Two steering handles rise from the back of a walking machine. A cross member ties them together low down, and other parts hold on to it. Sizes in mm from the machine's centreline.
- Handles: 25 mm round tube, axes at 200 left and right. Seen from the side they lean back 11.5° from upright where the member meets them.
- Two 20 mm struts come up from the frame and end on the member at 90 left and right.
- A flat strap lies upright against its front, with M5 threads at 15 and 45 on both sides. The screws come in level from behind.
- A 200 N push on one grip, 181 outboard of its handle's foot, can put up to 36 N m of bending into the member.
- Outdoors; 150 a year.

A round tube suits this joint, since handles and struts meet it from different directions and all can be welded. I take S235 tube, 22 mm across with a 2 mm wall. The worst bending gives 36,000 / 577 mm³ = 62 MPa, well below yield.

Being thinner than the 25 mm handles, the tube fits wholly within their curve. Each end is cut to a saddle of 12.5 mm radius that follows the handle's lean, so it touches all round and the weld has no gap to bridge.

Four 5.5 mm holes pass through both walls for the strap's screws. They must lie level while the saddles lean, so they are drilled 11.5° off square to the saddles. That makes the order matter: cut one saddle first, then locate on it for the other saddle and the holes.

CAD program (FreeCAD, mm):

```python
"""Low tube."""

import math
import FreeCAD as App
import Part
from FreeCAD import Vector


def polar(p, r, angle):
    return (p[0] + r * math.cos(math.radians(angle)), p[1] + r * math.sin(math.radians(angle)))


def heading(p, q):
    return math.degrees(math.atan2(q[1] - p[1], q[0] - p[0]))


SIDES = (1, -1)
HANDLE_D = 25
HANDLE = [(200, 215, 575), (200, -25, 575), (200, -65, 771), (381, -130, 1082), (381, -372, 1092)]
LOW_TUBE_D = 22
STRAP_BOLTS = (-45, -15, 15, 45)  # hold the tie strap on the low tube
LOW_TUBE_Z = 636
LOW_TUBE = Vector(*HANDLE[1]) + (Vector(*HANDLE[2]) - Vector(*HANDLE[1])) * ((LOW_TUBE_Z - HANDLE[1][2]) / (HANDLE[2][2] - HANDLE[1][2]))
HANDLE_RAKE = heading(HANDLE[1][1:], HANDLE[2][1:])


def rod(d, start, end):
    return Part.makeCylinder(d / 2, (end - start).Length, start, end - start)


def cross_hole(z, angle, d):
    return rod(d, Vector(*polar((0, 0), -60, angle), z), Vector(*polar((0, 0), 60, angle), z))


def coped_tube(d, wall, half, direction):
    """A cross tube along z whose ends fit the handles, which cross it at z = +-half along direction."""
    low = Vector(0, 0, -half)
    tube = Part.makeCylinder(d / 2, 2 * half, low).cut(Part.makeCylinder(d / 2 - wall, 2 * half, low))
    for s in SIDES:
        # the rod's direction flips with the side, so its seam stays clear of the tube
        way = Vector(s * direction[0], s * direction[1], direction[2]).normalize() * 40
        tube = tube.cut(rod(HANDLE_D, Vector(0, 0, s * half) - way, Vector(0, 0, s * half) + way))
    return tube


tube = coped_tube(LOW_TUBE_D, 2, LOW_TUBE.x, (1, 0, 0))
for x in STRAP_BOLTS:
    tube = tube.cut(cross_hole(x, -HANDLE_RAKE, 5.5))

result = tube
Part.show(result)
```
